The rotating top of a drone's outrunner motor joins magnet ring, shaft and propeller at up to 5,500 rpm, with 60 N of upward thrust and 1.5 N m. Measured up from the motor's mounting face, the ring is 55.6 mm outside and 53 mm inside and ends at 23 mm, and the magnets in it, 49.6 mm inside, end at 20.5 mm; the upper bearing's inner ring, 8.9 mm across, ends at 22 mm; the stator's core, 49 mm across, ends at 20.5 mm and its coils, within a 47 mm circle, at 23 mm. The 6 mm shaft, 6.02 at its press seat, has a 9 mm collar from 28.9 to 30.4 mm, and the propeller's 30 mm hub sits at 31 mm on four M3 on a 20 mm circle. We need 400 a year, and the windings must get air.

At 5,500 rpm any runout shakes the aircraft, so the top, the magnet ring's spigot and the shaft bore are turned in one chucking from 6061. The underside, windows and threads are then milled.

The bore is 6.00 mm for the 6.02 mm shaft. Its upper end lies under the shaft's collar, so thrust pushes the bell against steel and doesn't rely on the press fit. A small hub reaches down to the bearing's inner ring and touches nothing else.

A 52.96 mm spigot, 2 mm deep, centres the ring for bonding. Its 50 mm bore passes outside the coils, and the roof's underside at 24.5 mm clears them by 1.5 mm. The roof is 6.5 mm thick at the hub, which gives the propeller screws full threads, and slopes to about 3.4 mm at the rim to save weight. Six curved windows, 7 mm wide, let air out over the windings.

The part in build123d (millimetres):

```python
"""Bell."""

import math
from build123d import *

MOTOR_D = 55.6
STEM_TOP = 22
BEARING_BORE = 6
IRON_BORE = 53
BAND_TOP = 23
BELL_UNDER, BELL_RIM, BELL_TOP, BELL_HUB_D = 24.5, 27, 31, 30
BELL_VENTS, BELL_VENT_R, BELL_VENT_W, BELL_VENT_ARC = 6, 20.5, 7, 24
COLLAR_D, COLLAR_H, COLLAR_FILLET, SPACER_D = 9, 1.5, 0.6, 8.5
COLLAR_Z = BELL_TOP - COLLAR_H - COLLAR_FILLET
SPIGOT_D = IRON_BORE - 0.04
SPIGOT_H = 2
SPIGOT_BORE = 50
PROP_PCD = 20


def polar(r, angle):
    return r * math.cos(math.radians(angle)), r * math.sin(math.radians(angle))


def ring_of(pcd, count, start=45):
    return [polar(pcd / 2, start + 360 * k / count) for k in range(count)]


def round_bar(at, way, d, length):
    return Solid.make_cylinder(d / 2, length, Plane(at, z_dir=way))


def drill(at, way, d, depth, lead=0.0):
    """A hole from a point on a face, with a 45 degree lead-in."""
    add(round_bar(at, way, d, depth), mode=Mode.SUBTRACT)
    if lead:
        add(Solid.make_cone(d / 2 + lead, d / 2, lead, Plane(at, z_dir=way)), mode=Mode.SUBTRACT)


def outline(corners):
    """A face from corners (x, y) or (x, y, radius)."""
    with BuildSketch() as sketch:
        with BuildLine():
            Polyline(*[c[:2] for c in corners], close=True)
        make_face()
        for c in corners:
            if len(c) > 2:
                fillet(sketch.vertices().sort_by_distance((*c[:2], 0))[0], c[2])
    face = sketch.face()
    return face if face.normal_at().Z > 0 else -face


def turned(corners):
    """A body of revolution about z from corners (radius, z)."""
    return Solid.revolve(Plane.XZ * outline(corners), 360, Axis.Z)


def bell_vent():
    with BuildSketch() as vent:
        with BuildLine(mode=Mode.PRIVATE):
            arc = CenterArc((0, 0), BELL_VENT_R, -BELL_VENT_ARC / 2, BELL_VENT_ARC)
        SlotArc(arc, BELL_VENT_W)
    return vent.sketch


spigot, bore, rim = SPIGOT_D / 2, BEARING_BORE / 2, BAND_TOP - SPIGOT_H
with BuildPart() as bell:
    add(turned([(bore, STEM_TOP), (SPACER_D / 2, STEM_TOP), (SPACER_D / 2, BELL_UNDER), (SPIGOT_BORE / 2, BELL_UNDER), (SPIGOT_BORE / 2, rim),
                (spigot - 0.3, rim), (spigot, rim + 0.3), (spigot, BAND_TOP), (MOTOR_D / 2, BAND_TOP), (MOTOR_D / 2, BELL_RIM - 1),
                (MOTOR_D / 2 - 1.5, BELL_RIM + 0.5), (BELL_HUB_D / 2, BELL_TOP), (COLLAR_D / 2 + 0.1, BELL_TOP),
                (COLLAR_D / 2 + 0.1, COLLAR_Z), (bore + 0.3, COLLAR_Z), (bore, COLLAR_Z - 0.3)]))
    with BuildSketch(Plane.XY.offset(BELL_UNDER)):
        with PolarLocations(0, BELL_VENTS):
            add(bell_vent())
    extrude(amount=BELL_TOP - BELL_UNDER, mode=Mode.SUBTRACT)
    for x, y in ring_of(PROP_PCD, 4):
        drill((x, y, BELL_TOP), (0, 0, -1), 3, BELL_TOP - BELL_UNDER)

result = bell.part
```
